- The plate that carries four gripper fingers, two facing two, under a coupling. Datum: its centre and underside.
- Held from above by four Ø8 posts, tapped M4, at x = ±23.5, y = ±10 mm.
- Finger modules hang below in two rows at y = ±31 mm. Each must be adjustable without steps, its centre from 14 to 81 mm either side of the middle, and stop there.
- Each module has a flat top, 26 mm along x and 48 mm across, and a key 17 mm along x and 24.3 mm across, its corners rounded to 3.5 mm or more, that rises 5.2 mm. A clamp, 17 × 29.5 mm, closes from above and must not land on the key.
- Crews set opposite fingers alike by eye.
- Loads: 17 N along x at each fingertip, 83.5 mm below the underside; 200 N down at the centre.
- Keep it light. Washed daily. 500 a year.

Stepless setting with end stops asks for closed slots. Each is 24.5 mm wide and runs from 5.5 to 89.5 mm off the middle, which stops the 17 mm key at 14 and 81 mm. The plate is 5.5 mm thick, so the clamp grips it 0.3 mm before it could touch the key.

Each 46 mm arm leaves two rails of 10.75 mm. The tip force gives 17 × 86 = 1,460 N mm about the mid-plane; over 108 mm³ that is 14 MPa. Between the posts, 200 N gives about 12 MPa. Thickness is therefore set by the key, and 7075-T6 adds strength against knocks.

The metal between the arms is cut away beyond a 68 mm web, which makes an H and saves about 30 g. Post seats 1 mm deep locate the posts, with countersunk M4 screws from below. Marks every 5 mm beside the slots help set both sides alike. Everything is milled from plate, then anodised, as bare 7075-T6 would pit under daily washing.

CAD program (FreeCAD, mm):

```python
"""Bracket."""

import FreeCAD as App
import Part
from FreeCAD import Vector

LEAD = 0.5  # chamfer along the outline and the slots, above and below
M4_CLEAR = 4.5
M4_SINK = 9.2
BRACKET_L, BRACKET_T = 196, 5.5
ROW_PITCH, ARM_W, ARM_R = 62, 46, 12
WEB_L, WEB_R = 68, 6  # the bar of the H
SLOT_W, SLOT_IN, SLOT_OUT, SLOT_R = 24.5, 5.5, 89.5, 3.5
TICK_FIRST, TICK_PITCH, TICKS = 25, 5, 14  # spacing scale beside each slot
TICK_Y, TICK_W, TICK_DEEP, TICK_L = 47, 1, 0.2, (2, 4)
POST_X = 23.5
POST_Y = 10  # a slack module passes the post at any skew
POST_SEAT_D, POST_SEAT = 8.1, 1
POSTS = [(sx * POST_X, sy * POST_Y) for sy in (-1, 1) for sx in (-1, 1)]
SLOTS = [(sx * (SLOT_IN + SLOT_OUT) / 2, sy * ROW_PITCH / 2) for sy in (-1, 1) for sx in (-1, 1)]


def upright_edges(shape):
    return [e for e in shape.Edges if e.BoundBox.ZLength > BRACKET_T / 2]


def rounded_block(x, y, length, width, radius):
    block = Part.makeBox(length, width, BRACKET_T, Vector(x - length / 2, y - width / 2, 0))
    return block.makeFillet(radius, upright_edges(block))


def tick(x, y, length):
    r = TICK_W / 2
    z = BRACKET_T - TICK_DEEP
    low, high = y - length / 2, y + length / 2
    outline = Part.Wire([
        Part.LineSegment(Vector(x + r, low, z), Vector(x + r, high, z)).toShape(),
        Part.Arc(Vector(x + r, high, z), Vector(x, high + r, z), Vector(x - r, high, z)).toShape(),
        Part.LineSegment(Vector(x - r, high, z), Vector(x - r, low, z)).toShape(),
        Part.Arc(Vector(x - r, low, z), Vector(x, low - r, z), Vector(x + r, low, z)).toShape(),
    ])
    return Part.Face(outline).extrude(Vector(0, 0, TICK_DEEP))


arms = [rounded_block(0, sy * ROW_PITCH / 2, BRACKET_L, ARM_W, ARM_R) for sy in (-1, 1)]
web = Part.makeBox(WEB_L, ROW_PITCH, BRACKET_T, Vector(-WEB_L / 2, -ROW_PITCH / 2, 0))
bracket = web.multiFuse(arms).removeSplitter()
bracket = bracket.makeFillet(
    WEB_R,
    [e for e in upright_edges(bracket) if abs(abs(e.CenterOfMass.x) - WEB_L / 2) < 0.01],
)
for x, y in SLOTS:
    bracket = bracket.cut(rounded_block(x, y, SLOT_OUT - SLOT_IN, SLOT_W, SLOT_R))
bracket = bracket.makeChamfer(LEAD, [e for e in bracket.Edges if e.BoundBox.ZLength < 0.01])

for x, y in POSTS:
    bracket = bracket.cut(Part.makeCylinder(M4_CLEAR / 2, BRACKET_T, Vector(x, y, 0)))
    sink = Part.makeCone(M4_SINK / 2, M4_CLEAR / 2, (M4_SINK - M4_CLEAR) / 2, Vector(x, y, 0))
    bracket = bracket.cut(sink)
    seat = Part.makeCylinder(POST_SEAT_D / 2, POST_SEAT, Vector(x, y, BRACKET_T - POST_SEAT))
    bracket = bracket.cut(seat)

ticks = []
for k in range(TICKS):
    length = TICK_L[k % 2]
    for sx in (-1, 1):
        for sy in (-1, 1):
            ticks.append(tick(sx * (TICK_FIRST + k * TICK_PITCH), sy * (TICK_Y + length / 2), length))
bracket = bracket.cut(Part.makeCompound(ticks))

result = bracket
Part.show(result)
```
